- Guides a sampling needle into an injection valve, and presses a soft cone seal round it. 150 a year.
- Datum: the valve's flat top face and the vertical axis of its port.
- The port has a 10-32 thread in its top 5 mm, then a 4.05 mm bore.
- The seal is 3.9 mm across. Its flat upper end lies 5.2 mm below the face and must be pushed down evenly.
- The steel needle is 0.72 mm thick with a square-cut tip. It stops 12.6 mm below the face.
- A needle guide with a flat nose, 10 mm across, and a 0.9 mm bore lands on the part first and stays there, pressed down with about 5 N. The needle can go at most 34 mm beyond this nose.
- The seal is tightened and replaced by hand.
- Water, ethanol, methanol and acetonitrile touch it. The pump's high pressure does not reach it.

This is a hollow screw: its end pushes the seal, its bore leads the needle, and its head is a landing place.

- **Material and process:** PEEK withstands all four solvents and is softer than the needle's steel tip. The part is round, so it is turned. Its bore is drilled through from the head with a long drill, 15.5 mm or 19 diameters beyond the countersink: holes from both ends could meet in a step that catches the needle's square tip.
- **Bore:** 0.8 mm, which leaves 0.04 mm all round a 0.72 mm needle. The tip therefore meets the seal close to its centre.
- **Lead-in:** a countersink 4 mm wide meets the whole tip of a needle that is up to 2 - 0.36 = 1.6 mm off axis, but it can't bring the needle in from there: the guide holds the needle at the head's top, only 1.6 mm above the bore. The needle has 0.09 mm of play in the guide and 0.04 mm in the bore, so the guide must land within 0.13 mm of the axis, or the needle pushes it sideways and may jam.
- **End:** a flat nose, 3.9 mm across, enters the 4.05 mm bore and covers the seal's whole end.
- **Thread:** 10-32, with 3.5 mm engaged when the nose meets the seal.
- **Head:** 14 mm across and 6 mm high, for fingers. Inside its 0.6 mm chamfer, 12.8 mm of flat remain for the 10 mm guide.
- **Height:** the top stands 11.9 mm above the valve's face. The needle goes 11.9 + 12.6 = 24.5 mm beyond its guide, out of 34.

The part in build123d (millimetres):

```python
"""Needle port. Z points up along the port's axis; the valve's top face lies at z = 16.8."""

from build123d import *

Z = Vector(0, 0, 1)
CUT = Mode.SUBTRACT
PORT_CONE = (7.5, 10.8)


def seat(at, z_dir, x_dir=None):
    return Location(Plane(at, x_dir=x_dir, z_dir=z_dir))


def turned(profile, places=(Location(),), mode=Mode.ADD):
    """Revolves a profile of (radius, z) about the z axis of each place."""
    with BuildSketch(Plane.XZ) as sketch:
        Polygon(*profile, align=None)
    with Locations(*places):
        add(Solid.revolve(sketch.sketch.face(), 360, Axis.Z), mode=mode)


HOLES = []  # the hole table of the pieces built so far


def drill(points, way, d, depth, flat=False, tap=0, tap_depth=0, sink=0, ream=False):
    """Holes from points along a way; tap is the thread's diameter, sink a countersink's."""
    wide = tap or d
    mouth = [(sink / 2, 0), (wide / 2, (sink - wide) / 2)] if sink else [(wide / 2, 0)]
    thread = [(tap / 2, tap_depth), (d / 2, tap_depth)] if tap else []
    profile = [(0, 0), *mouth, *thread, (d / 2, depth), (0, depth + (0 if flat else 0.3 * d))]
    turned(profile, [seat(at, way) for at in points], CUT)
    HOLES.extend(dict(at=Vector(at), way=way, d=d, depth=depth, flat=flat, tap=tap, tap_depth=tap_depth, sink=sink, ream=ream) for at in points)


NEEDLE_FLOOR = PORT_CONE[0] + 0.5
FERRULE = [(0.825, PORT_CONE[0]), (1.95, PORT_CONE[1] - 0.2), (1.95, PORT_CONE[1] + 2), (2.415, PORT_CONE[1] + 2.5)]
NEEDLE_PORT_HEAD, NEEDLE_SEAL_TOP, NEEDLE_PORT_BORE = (22.7, 28.7), 11.6, 0.8
NEEDLE_SEAL_OUTSIDE = [(1.11, NEEDLE_FLOOR + 0.3), FERRULE[1], (FERRULE[1][0], NEEDLE_SEAL_TOP)]
NEEDLE_PORT_OUTSIDE = [NEEDLE_SEAL_OUTSIDE[-1], *FERRULE[2:], (2.415, NEEDLE_PORT_HEAD[0]), (7, NEEDLE_PORT_HEAD[0]),
                       (7, NEEDLE_PORT_HEAD[1] - 0.6), (6.4, NEEDLE_PORT_HEAD[1])]

with BuildPart() as part:
    turned([(0, NEEDLE_SEAL_TOP), *NEEDLE_PORT_OUTSIDE, (0, NEEDLE_PORT_HEAD[1])])
    drill([(0, 0, NEEDLE_PORT_HEAD[1])], -Z, NEEDLE_PORT_BORE, NEEDLE_PORT_HEAD[1] - NEEDLE_SEAL_TOP, sink=4)

result = part.part
```
